This plate carries the vertical slide of a dispensing head; 200 a year. Datum: mid-stroke on its front face, (up, left).

Front: 12 mm rail, 190 long, middle (-2, -9.5), M3 at 25 pitch; idler axle, flats 6.3, at (-73, 19), adjustable 3 down and 6.5 up by an M3 screw 4 deep; M4 buffers (±97, -25); switch (60, -32.1), M3 19 apart, lead through the plate; 4 mm spring pin (114, -41.5).

Rear: NEMA 23 motor (89, 19); M4 pillars (110, -28), (31, 41); M3 connector (38, -38), (38, 22).

Bridge joint: M4 at (-38.5 ±14, ±41.5), 4 mm dowels at (-38.5, ±41.5).

Hood: 96.6 wide inside, from -104.8 to 126.8, top corners bevelled 7.3 x 45° inside, M3 side screws at 91 and -69.

The belt runs 9.95 ahead of the face and pulls 71 N; the motor's shaft allows 1.5 N m at its flange.

The motor's shaft sets the thickness. The belt's lever is the plate plus 9.95 mm, and 1.5 N m at 71 N allows 21 mm. A 9.53 mm plate gives 71 × 19.5 = 1.4 N m; a 12.7 mm one would give 1.6 N m and need a pocket for the motor. So it is 9.53 mm 6061, milled and anodised.

It measures 222 x 95.8 mm, which leaves 0.4 mm a side in the hood and 0.6 mm at the hood's bevelled top corners, and its edges take the hood's M3 threads.

The rail lies in a seat 1 mm deep, against one shoulder, so it is straight without a gauge. The idler's axle slides in a 6.5 mm slot, guided by its flats. A stepped pocket below the slot holds the tension screw's head and lets a key in from the lower end.

One bridge dowel has a round hole. The other has a slot pointing at it, so it only keeps the plate upright.

CAD program (FreeCAD, mm):

```python
"""Z plate."""

import FreeCAD as App
import Part
from FreeCAD import Vector

SHEET = 1.21  # hoods, deck, the short cover and flags
HOOD_PLAY = 0.4  # a side, between a hood and what is screwed into it: two coats of 0.07, and 0.25 for the fold
PLATE_10 = 9.53
PITCH = {3: 0.5, 4: 0.7, 5: 0.8, 6: 1, 8: 1.25}  # metric coarse threads
CLEARANCE = {3: 3.4, 4: 4.5, 5: 5.5, 6: 6.6, 8: 9}  # ISO 273, medium
LEAD_IN = 0.5  # chamfer at the mouth of a seat
DOWEL_PRESS, DOWEL_PLAY = 0.03, 0.02  # a pin's hole is so much under where it is pressed, over where it slips
DOWEL_SLOT = 1  # of two dowels, the second lies in a slot
TERMINAL_SCREWS = 60
BRIDGE_Z = 370.5
HEAD_Z = 409  # middle of the Z stroke
HEAD_W = 99
HEAD_SCREW_U = [91, -69]  # in the hood's sides, far enough from its welded ends to draw them in
Z_PLATE_U = (-103, 119)
HEAD_BOLTS = (83, 28)  # Z plate to cheek plate: across, along
PILLARS = [(110, -28), (31, 41)]
HEAD_TERMINAL_AT = (38, -8)
SPRING_V = -41.5
SPRING_POST_U = 114
OVERTRAVEL = 2  # to the buffers
SEAT_DEPTH, SEAT_PLAY = 1, 0.6  # the rail lies against one shoulder of its seat
RAIL_THREAD = 5.5  # below the seat
MOTOR_HOLES = 47.14
MOTOR_PILOT = 38.1
MOTOR_BORE = MOTOR_PILOT + 0.1
AXLE_SLOT, AXLE_END = 6.5, 1.7  # the slot's width; its round ends lie so much beyond the travel, for the shank's corners
TAKE_UP, SLACK = 3, 6.5  # the idler moves out so far, and in so far; 5.5 lets the belt over a flange
JACK_FACE = 14
JACK_POCKET = (7.2, 3.6, 6.5, 14)  # depth, neck, key way, width at the head
FLAG_L = 20
SWITCH_SCREWS = 19
SWITCH_LEAD_HOLE = 5.5

# Z slide
travel = 100
rail_size, rail_pitch = 12, 25
rail_length = 190
rail_u, rail_v = -2, -9.5  # the rail's middle
pulley_u = 89
idler_u = -73
belt_v = 19
length = 76  # of the carriage
side = 31.5  # its half width
buffer_v = -25
buffer_d = 14
SIDES = (-1, 1)


def four(a, b, at=(0, 0)):
    """The corners of a rectangle a x b."""
    return [(at[0] + i * a / 2, at[1] + j * b / 2) for i in SIDES for j in SIDES]


def pair(at, apart):
    """Two points in line with y."""
    return [(at[0], at[1] + k * apart / 2) for k in SIDES]


def rail_stations():
    count = int((rail_length - 10) // rail_pitch) + 1
    return [(k - (count - 1) / 2) * rail_pitch for k in range(count)]


rail_holes = [(rail_u + step, rail_v) for step in rail_stations()]
motor_holes = four(MOTOR_HOLES, MOTOR_HOLES, (pulley_u, belt_v))
switch_at = ((travel + FLAG_L) / 2, -side - SHEET / 2)
switch_holes = [(switch_at[0] + k * SWITCH_SCREWS / 2, switch_at[1]) for k in SIDES]
buffers = [(k * ((travel + length + buffer_d) / 2 + OVERTRAVEL), buffer_v) for k in SIDES]
idler_slot = (idler_u + (SLACK - TAKE_UP) / 2, belt_v)  # the middle of the idler's travel

Z_PLATE_HALF = HEAD_W / 2 - SHEET - HOOD_PLAY
Z_PLATE_BOLTS = four(HEAD_BOLTS[1], HEAD_BOLTS[0], (BRIDGE_Z - HEAD_Z, 0))
Z_PLATE_DOWELS = pair((BRIDGE_Z - HEAD_Z, 0), HEAD_BOLTS[0])


def box(x0, x1, y0, y1, z0, z1):
    return Part.makeBox(x1 - x0, y1 - y0, z1 - z0, Vector(x0, y0, z0))


def slot(at, apart, width, depth, angle=0):
    """A slot downwards from z = 0, given by the distance of its end centres."""
    a, r = apart / 2, width / 2
    edges = [
        Part.LineSegment(Vector(-a, -r, 0), Vector(a, -r, 0)).toShape(),
        Part.Arc(Vector(a, -r, 0), Vector(a + r, 0, 0), Vector(a, r, 0)).toShape(),
        Part.LineSegment(Vector(a, r, 0), Vector(-a, r, 0)).toShape(),
        Part.Arc(Vector(-a, r, 0), Vector(-a - r, 0, 0), Vector(-a, -r, 0)).toShape(),
    ]
    face = Part.Face(Part.Wire(edges))
    face.Placement = App.Placement(Vector(at[0], at[1], 0), App.Rotation(Vector(0, 0, 1), angle))
    return face.extrude(Vector(0, 0, -depth))


def on(points, z=0):
    """Places at a height, for holes."""
    return [Vector(x, y, z) for x, y in points]


def drilled(shape, places, d, depth, direction=Vector(0, 0, -1)):
    for place in places:
        shape = shape.cut(Part.makeCylinder(d / 2, depth, place, direction))
    return shape


def tapped(shape, places, m, depth, direction=Vector(0, 0, -1)):
    """A blind thread at its major diameter; the core hole goes two pitches deeper."""
    shape = drilled(shape, places, m, depth, direction)
    return drilled(shape, places, round(m - PITCH[m] + 0.01, 1), depth + 2 * PITCH[m], direction)


plate = box(*Z_PLATE_U, -Z_PLATE_HALF, Z_PLATE_HALF, -PLATE_10, 0)

# rail seat
plate = plate.cut(box(*Z_PLATE_U, rail_v - rail_size / 2, rail_v + rail_size / 2 + SEAT_PLAY, -SEAT_DEPTH, 0))
plate = tapped(plate, on(rail_holes, -SEAT_DEPTH), 3, RAIL_THREAD)

# motor seat, with the chamfer at the bore's mouth
plate = drilled(plate, on([(pulley_u, belt_v)]), MOTOR_BORE, PLATE_10)
plate = plate.cut(Part.makeCone(MOTOR_BORE / 2 + LEAD_IN, MOTOR_BORE / 2 - 0.5, LEAD_IN + 0.5,
                                Vector(pulley_u, belt_v, -PLATE_10)))
plate = drilled(plate, on(motor_holes), 4, PLATE_10)

plate = drilled(plate, on(buffers), 4, PLATE_10)
plate = tapped(plate, on(switch_holes), 3, RAIL_THREAD)
plate = drilled(plate, on([switch_at]), SWITCH_LEAD_HOLE, PLATE_10)

# the idler's slot and jack screw pocket
plate = plate.cut(slot(idler_slot, TAKE_UP + SLACK + 2 * AXLE_END, AXLE_SLOT, PLATE_10))
depth, neck, way, head = JACK_POCKET
face = idler_u - JACK_FACE
head_pocket = box(face - way, face, belt_v - head / 2, belt_v + head / 2, -depth, 0)
head_pocket = head_pocket.makeFillet(2, [e for e in head_pocket.Edges if e.BoundBox.ZLength > depth / 2])
plate = plate.cut(box(face, idler_u, belt_v - neck / 2, belt_v + neck / 2, -depth, 0))
plate = plate.cut(head_pocket)
plate = plate.cut(box(Z_PLATE_U[0], face, belt_v - way / 2, belt_v + way / 2, -depth, 0))

plate = drilled(plate, on(Z_PLATE_BOLTS + PILLARS), CLEARANCE[4], PLATE_10)
plate = drilled(plate, on(Z_PLATE_DOWELS[:1]), 4 + DOWEL_PLAY, PLATE_10)
# the second dowel only keeps the plate upright
plate = plate.cut(slot(Z_PLATE_DOWELS[1], DOWEL_SLOT, 4 + DOWEL_PLAY, PLATE_10, 90))
plate = drilled(plate, on([(SPRING_POST_U, SPRING_V)]), 4 - DOWEL_PRESS, PLATE_10)
plate = drilled(plate, on(pair(HEAD_TERMINAL_AT, TERMINAL_SCREWS)), 3, PLATE_10)
for k in SIDES:
    places = [Vector(u, k * Z_PLATE_HALF, -PLATE_10 / 2) for u in HEAD_SCREW_U]
    plate = tapped(plate, places, 3, 6, Vector(0, -k, 0))

result = plate.removeSplitter()
Part.show(result)
```
